- A bundle of eight leads, 21 mm thick, rises on the steering axis of a drive wheel unit. This part holds the bundle, so that pull and twist from above don't reach the motors.
- It stands on a flat boss, 14 mm across, centred 15.5 mm from the axis. The boss has an M4 thread 8.5 mm deep. Toward the axis a cable channel cuts the boss off, so that its flat top ends 4 mm from the thread's centre.
- A rubber guide with a 40 mm bore, centred on the axis, starts 20 mm above the boss.
- The bundle is held with a common cable tie, 3.6 mm wide and 1 mm thick.
- Load: a 100 N tug on the bundle; above the tie the leads twist 140 degrees each way.
- Indoor dust. 600 a year.

A round post with a waist is enough, and it comes off a lathe in one setting. Free-cutting 303 needs no coating that the tie could rub off.

The post is 11 mm in diameter and 18 mm high, which leaves 2 mm under the rubber guide. An M4 x 25 screw runs down through it and reaches 7 mm into the boss. The screw's head ends at 19 mm from the steering axis, so it fits inside the guide's 40 mm bore.

The waist is 9 mm in diameter and 4 mm wide, for the 3.6 mm tie. It is centred 14.5 mm up, so the bundle is held close below the guide. The 1 mm shoulders, straight for 0.7 mm below their broken edges, keep the tie from sliding off.

The leads press on the post: the bundle reaches 10.5 mm from the steering axis, and the post starts at 10 mm. Sharp edges would bite into the leads over that 0.5 mm, so the two edges of the waist and the edge of the foot are broken by 0.3 mm, as the top edge is.

A 100 N tug there tips the post with 1.45 Nm. Its base is 5.2 mm in radius inside the broken edge, but toward the axis the boss's flat top ends 4 mm from the screw. A screw preload of 2 kN over these 4 mm resists with 8 Nm.

The model, in CadQuery:

```python
"""Cable anchor. Stands on the boss, under the rubber guide; z runs up the post's own axis from the boss. The bundle is tied to its waist, so that pull and twist end there"""

import cadquery as cq

THREADS = {2: (0.4, 2.4, 3.8, 1.5), 3: (0.5, 3.4, 5.5, 2.5), 4: (0.7, 4.5, 7, 3), 5: (0.8, 5.5, 8.5, 4), 6: (1, 6.6, 10, 5), 8: (1.25, 9, 13, 6)}
ANCHOR_D = 11
ANCHOR_WAIST_D = 9
ANCHOR_H = 18
ANCHOR_TIE_AT = 14.5
ANCHOR_GROOVE_W = 4

groove = (
    cq.Workplane("XY")
    .workplane(offset=ANCHOR_TIE_AT)
    .circle(ANCHOR_D)
    .circle(ANCHOR_WAIST_D / 2)
    .extrude(ANCHOR_GROOVE_W / 2, both=True)
)

# The leads press on the post, so all its outer edges are broken
anchor = (
    cq.Workplane("XY")
    .circle(ANCHOR_D / 2)
    .circle(THREADS[4][1] / 2)
    .extrude(ANCHOR_H)
    .cut(groove)
    .edges("%CIRCLE")
    .edges(cq.selectors.RadiusNthSelector(-1))
    .chamfer(0.3)
)

result = anchor
```
